A flat horizontal fin, 1.5 mm thick, is carried on top of a helicopter's tail boom, a thin-walled aluminium tube of 12 mm diameter. This part lies between fin and tube. Measured from the tube's axis, two 2 mm screws stand upright 8.8 mm to each side. They come down through the fin and this part into a matching piece below the tube, which reaches up to 0.15 mm under the axis. Together the two pieces must grip the tube so that the fin neither turns nor slides, and the pilot must be able to loosen them to level it. Air loads on the fin stay below 1 N, but the boom shakes with the rotor. The run is 5,000 a year.

Grip comes from squeezing the tube, so this half also stops 0.15 mm from the axis and leaves a 0.3 mm gap for the screws to pull on. Glass-filled nylon is stiff enough to keep that squeeze and softer than the tube, which it won't dent.

The block is 8 mm long and 22 mm wide, with a half bore of 12 mm. Its flat top is 8.5 mm above the axis. That leaves 2.5 mm over the tube and gives the fin a flat seat of 8 by 22 mm, which sets it level with the clamp. The 2.2 mm screw holes are clear, so the screws bite only below and draw fin, saddle and tube together. Between each hole and the bore 1.7 mm remains.

The mould parts at the top face, the core forms the half bore, and the sides taper 1° downwards. No side cores are needed.

The part in CadQuery (millimetres):

```python
"""Fin saddle. The clamp's upper half, about the boom's axis."""

import cadquery as cq

DRAFT = 1
CLEAR = 2.2
BOOM_D = 12
STAB_Z = 8.5
STAB_CLAMP_W = 8
STAB_SCREW_Y = 8.8
SLIT = 0.15

wide = STAB_SCREW_Y + 2.2
outline = cq.Sketch().rect(STAB_CLAMP_W, 2 * wide).vertices().fillet(2).reset()
boom = cq.Workplane("YZ").circle(BOOM_D / 2).extrude(5, both=True)
screws = (
    cq.Workplane("XY")
    .pushPoints([(0, STAB_SCREW_Y), (0, -STAB_SCREW_Y)])
    .circle(CLEAR / 2)
    .extrude(STAB_Z)
)

saddle = (
    cq.Workplane(cq.Plane(origin=(0, 0, STAB_Z), xDir=(1, 0, 0), normal=(0, 0, -1)))
    .placeSketch(outline)
    .extrude(STAB_Z - SLIT, taper=DRAFT)
    .cut(boom)
    .cut(screws)
)

result = saddle
```
